The motor arm of a masonry saw swings 16 degrees on a 25 mm pin. Your part houses the pin's two bushes and is welded into the saw's upright.

Measure from the middle of the upright's head, a steel tube whose two 3 mm side walls have their outer faces 25 mm either side. The bushes are bought: 28 mm outside, 20 mm deep, with a flange 35 mm across and 1.5 mm thick that takes the end thrust. The arm's face is 40 mm from the middle, and a pin collar of at least 5 mm must fit between it and the bush flange.

The pin loads the boss with 1.6 kN downward and a tipping moment of 140 N m. Please keep the pressure on each bush under 10 MPa. Yearly need: 1,000.

The tipping moment sets the length. A 64 mm boss puts the middles of the bushes 44 mm apart, so 140 N m becomes 3.2 kN on each. With half the downward load that is 4.0 kN, or 8.0 MPa on 25 x 20 mm. A boss only as long as the tube is wide, 50 mm, would bring 5.5 kN and 10.9 MPa.

It stands 7 mm out of each wall. That leaves room for a weld that does not reach the end face, and still 6.5 mm between the bush flange and the arm.

The outside is 48 mm and the bore 28 mm. The 10 mm of wall keeps the weld away from the bush seats, and the end faces support the whole 35 mm flange.

It is turned from S235, which welds well. All edges have a 0.5 mm chamfer, which also leads the bushes in.

CAD program (CadQuery, mm):

```python
"""Pivot boss. Origin: in the middle of one end face, z along the bore; the middle of the upright's head is at z = 32."""

import cadquery as cq

EDGE = 0.5  # chamfer on turned pieces
BOSS_D = 48
BOSS_L = 64
BUSH_D = 28


def ring(bore, d, length):
    return (
        cq.Workplane("XY")
        .circle(d / 2)
        .circle(bore / 2)
        .extrude(length)
        .faces("<Z or >Z")
        .edges()
        .chamfer(EDGE)
    )


boss = ring(BUSH_D, BOSS_D, BOSS_L)

result = boss
```
